- Main housing of an electric robot gripper: holds the motor and joins the finger head to the wrist bracket.
- Datum: centre of the gripper's rear face; z forward, x across, y through the thickness.
- Motor: 42.3 mm square, 48 long, front face at z = 63, M3 threads on a 31 mm square. Leads run beside it.
- Head: seats at z = 70 with a 28 mm spigot 6.8 long, a 3 mm dowel at (30, 12), and M4 threads at x ±17.5, y ±8, screwed from the motor side.
- Bracket: cheeks 66.1 mm apart up to z = 39; M4 screws at y ±10, z 7.5 and 26.5; 3 mm dowels from behind at x ±29.25, y 2.
- End plate: z 0 to 3, M2.5 at x ±29.5, y ±16.
- Covers on y ±20: M2.5 at x ±28, z 14.5 and 38; 2 mm dowels at x ±28, z 31. Each has a pocket 1.6 mm deep inside for the motor, which stands 1.15 mm out of the frame on either face.
- Button and socket: M12 x 1, 9 mm of thread, at z = 61 on either side.
- Load: 27 N m at the head joint. Indoors, 400 a year.

The motor and its leads have to go in from behind and stay reachable, so the frame is a U: two side walls and a front wall, open on both faces and at the rear. It is milled from 6061-T6 and anodised. At 400 a year a casting tool isn't worth it, and the bores would need machining anyway.

The side walls are 7.5 mm thick, all of it thread for the bracket's M4 screws. Ahead of the cheeks the body widens from 66 to 77 mm. The wall there is 13 mm, which holds the full 9 mm thread of button and socket.

The front wall is 7 mm. Its 28 mm bore centres the head. Motor screws are sunk from the front and head screws from the motor side, so neither set stands in the way of the other's joint. The 27 N m pulls the worst M4 with about 210 N.

The covers' 2 mm dowel holes leave 1.5 mm of wall to the motor room.

The model, in CadQuery:

```python
"""Frame."""

import math
import cadquery as cq

PITCH = {2: 0.4, 2.5: 0.45, 3: 0.5, 4: 0.7, 5: 0.8, 6: 1, 8: 0.75, 12: 1, 20: 0.75}  # fine threads from M8
LEAD_IN = 0.3
END_PLAY = 0.1  # spare reamed depth under a body dowel


class Hole:
    def __init__(self, d, depth, kind="plain", drill=0, bore=(), point=118):
        self.d = d
        self.depth = depth  # of the thread, the reamed length or the plain hole
        self.kind = kind  # plain, tap or ream
        self.drill = drill  # depth of the pilot; 0 goes through
        self.bore = bore  # counterbore: diameter, depth
        self.point = point

    @property
    def core(self):
        return {"plain": self.d, "tap": round(self.d - PITCH.get(self.d, 0), 2), "ream": round(self.d - 0.2, 1)}[self.kind]


def mirrored(points):
    """A half outline on +X, closed by its image."""
    return [*points, *[(-x, y) for x, y in reversed(points)]]


def four(x, y):
    return [(x, y), (-x, y), (-x, -y), (x, -y)]


def pair(*points):
    return [(s * x, y) for x, y in points for s in (1, -1)]


BODY_X = 33
WAIST_X = 38.5
BODY_END = 70
FLARE_FROM, FLARE_TO, FLARE_R = 46, 52, 6.5  # the inside corner is round
FRAME_Y, ROOM_X, ROOM_R = 20, 25.5, 4.2
END_PLATE, MOTOR_FACE = 3, 63
MOTOR_WALL = BODY_END - MOTOR_FACE
COVER_SCREWS, COVER_DOWELS = pair((28, 14.5), (28, 38)), pair((28, 31))  # x, z
COVER_DOWEL_D = 2
COVER_THREAD, FRAME_DOWEL_HOLE = Hole(2.5, 6.8, "tap", 8), Hole(COVER_DOWEL_D, 6.6, "ream", 7.5)  # H7, for a dowel in m6 that is pressed in with retaining compound
END_SCREWS = four(29.5, 16)
END_THREAD = Hole(2.5, 7.8, "tap", 8.7)
PORT_Z, PORT_THREAD = 61, Hole(12, 10.5, "tap", 15, point=180)  # M12 x 1 for the button and the supply socket
CHEEK_SCREWS = pair((10, 7.5), (10, 26.5))  # y, z
CHEEK_THREAD = Hole(4, BODY_X - ROOM_X, "tap")
BODY_DOWELS = pair(((BODY_X + ROOM_X) / 2, 2))  # off the middle plane, so that the body seats in the bracket one way only
BODY_DOWEL_IN = 6
BODY_DOWEL_TIGHT = Hole(2.98, BODY_DOWEL_IN + END_PLAY, "ream", 7)
MOTOR_SCREWS = four(15.5, 15.5)
MOTOR_HOLE = Hole(3.4, MOTOR_WALL, bore=(6, 3))
SPIGOT_D = 28
SPIGOT_HOLE, NECK_DOWEL = Hole(SPIGOT_D, MOTOR_WALL, "ream"), [(30, 12)]
NECK_SCREWS = four(17.5, 8)  # from the motor room into the head
NECK_HOLE = Hole(4.5, MOTOR_WALL, bore=(7.5, 4.2))
HEAD_DOWEL_TIGHT = Hole(2.98, 5.1, "ream", 6.5)


def turned(profile):
    """The solid of a profile [(r, z), ...] about Z."""
    return cq.Workplane("XZ").polyline(profile).close().revolve(360, (0, 0, 0), (0, 1, 0))


def holes(hole, plane, points):
    """The tools that sink a hole at each point, against the plane's normal."""
    r, core = hole.d / 2, hole.core / 2
    if hole.bore:
        mouth = [(hole.bore[0] / 2, 0), (hole.bore[0] / 2, -hole.bore[1]), (r, -hole.bore[1])]
    else:
        mouth = [(r + LEAD_IN, 0), (r, -LEAD_IN)]
    cone = core / math.tan(math.radians(hole.point / 2))
    foot = [(core, -hole.depth), (core, -hole.drill), (0, -hole.drill - cone)] if hole.drill else [(0, -hole.depth)]
    tool = turned([(0, 0), *mouth, (r, -hole.depth), *foot]).val()
    return cq.Workplane(plane).pushPoints(points).eachpoint(lambda loc: tool.moved(loc), useLocalCoordinates=True)


def face_at(y):
    """The front (y < 0) or back face at y; its points are (x, z), and the back's are seen from behind."""
    return cq.Plane(origin=(0, y, 0), xDir=(-math.copysign(1, y), 0, 0), normal=(0, y, 0))


def side_at(x):
    """The side face at x; its points are (y, z)."""
    return cq.Plane(origin=(x, 0, 0), xDir=(0, math.copysign(1, x), 0), normal=(x, 0, 0))


def under(z):
    """The face at z that looks toward the wrist."""
    return cq.Plane(origin=(0, 0, z), xDir=(-1, 0, 0), normal=(0, 0, -1))


def body_block(start):
    return (
        cq.Workplane("XZ")
        .polyline(mirrored([(BODY_X, start), (BODY_X, FLARE_FROM), (WAIST_X, FLARE_TO), (WAIST_X, BODY_END)]))
        .close()
        .extrude(FRAME_Y, both=True)
        .edges("|Y")
        .edges(cq.selectors.BoxSelector((-BODY_X - 1, -1, FLARE_FROM - 1), (BODY_X + 1, 1, FLARE_FROM + 1)))
        .fillet(FLARE_R)
    )


def motor_room(corner=ROOM_R):
    return (
        cq.Workplane("XY")
        .box(2 * ROOM_X, 2 * FRAME_Y, MOTOR_FACE, centered=(True, True, False))
        .edges("|Y and >Z")
        .fillet(corner)
    )


top = cq.Plane(origin=(0, 0, BODY_END), xDir=(1, 0, 0), normal=(0, 0, 1))

frame = (
    body_block(END_PLATE)
    .cut(motor_room())
    .cut(holes(SPIGOT_HOLE, top, [(0, 0)]))
    .cut(holes(HEAD_DOWEL_TIGHT, top, NECK_DOWEL))
    .cut(holes(MOTOR_HOLE, top, MOTOR_SCREWS))
    .cut(holes(NECK_HOLE, under(MOTOR_FACE), NECK_SCREWS))
    .cut(holes(BODY_DOWEL_TIGHT, under(END_PLATE), BODY_DOWELS))
    .cut(holes(END_THREAD, under(END_PLATE), END_SCREWS))
)
for s in (1, -1):
    frame = (
        frame.cut(holes(COVER_THREAD, face_at(s * FRAME_Y), COVER_SCREWS))
        .cut(holes(FRAME_DOWEL_HOLE, face_at(s * FRAME_Y), COVER_DOWELS))
        .cut(holes(CHEEK_THREAD, side_at(s * BODY_X), CHEEK_SCREWS))
        .cut(holes(PORT_THREAD, side_at(s * WAIST_X), [(0, PORT_Z)]))
    )

result = frame
```
